Three leads, two of Ø2.6 and one of Ø2.2, arrive over a round circuit board from a turning joint, and their twist must not pull on their plugs. The part gives them a firm place to be tied down with a 2.5 mm cable tie, side by side and parallel to the line between two M2.5 pillars under the board. Taking the midpoint between the pillars on the board's top as datum, they stand 22.1 mm to each side; small electronic parts lie between them. A grommet of Ø13 has its centre 12.75 mm to one side. Expect tugs of about 10 N. The quantity is 8,000 a year.

At 8,000 a year a small bridge is worth a mould, and it has to insulate, since it spans live parts. I choose PA6-GF30 for its stiffness.

The deck is 1.8 mm thick and stands on two Ø5.4 feet, 5 mm high in all, so 3.2 mm stays free above the board. Long M2.5 screws pass through feet and board into the pillars, which therefore take the pull.

The leads lie 7.8 mm wide together, so the waist is 8 mm. Shoulders of 0.8 mm beside it keep the tie from sliding along; with them the deck still clears the grommet by about 1.8 mm. A 10 N tug at midspan gives 10 × 44.2 / 4 = 110 N mm, or 26 MPa at the waist. The flat top is the mould's parting, and the feet taper away from it for release.

The part in OpenSCAD (millimetres):

```openscad
// Harness saddle. Spans a board's parts from one pillar to the next. The leads that come from the joint before are tied down on its waist,
// so that their twist and their spare loop pull on the pillars and not on the plugs. The origin is the middle of its top.

$fn = 96;
eps = 0.01;

PILLAR_R = 25.5;
BOARD_SCREW_HOLE = 2.7;
SADDLE_TURNS = [30, 150];
SADDLE_H = 5;
SADDLE_T = 1.8;
SADDLE_FOOT_D = 5.4;
SADDLE_WAIST = 8;
SADDLE_SHOULDER = 0.8;
MOULD_DRAFT = 0.7;
TIE_W = 2.5;

SADDLE_FEET = [for (a = SADDLE_TURNS) [PILLAR_R * cos(a), 0]];

side = [
    [SADDLE_FEET[0][0], SADDLE_FOOT_D / 2],
    [2 * TIE_W, SADDLE_WAIST / 2 + SADDLE_SHOULDER],
    [TIE_W, SADDLE_WAIST / 2 + SADDLE_SHOULDER],
    [0.6 * TIE_W, SADDLE_WAIST / 2]
];
half = concat(side, [for (i = [len(side) - 1 : -1 : 0]) [-side[i][0], side[i][1]]]);

module plate() {
    translate([0, 0, -SADDLE_T])
        linear_extrude(SADDLE_T)
            polygon(concat(half, [for (p = half) -p]));
}

// Straight through the plate, drafted below it.
module foot() {
    r = SADDLE_FOOT_D / 2;
    tip_r = r - (SADDLE_H - SADDLE_T) * tan(2 * MOULD_DRAFT);
    rotate_extrude()
        polygon([[0, -SADDLE_H], [tip_r, -SADDLE_H], [r, -SADDLE_T], [r, 0], [0, 0]]);
}

difference() {
    union() {
        plate();
        for (p = SADDLE_FEET)
            translate(p) foot();
    }
    for (p = SADDLE_FEET)
        translate([p[0], p[1], -SADDLE_H - eps])
            cylinder(h = SADDLE_H + 2 * eps, d = BOARD_SCREW_HOLE);
}
```
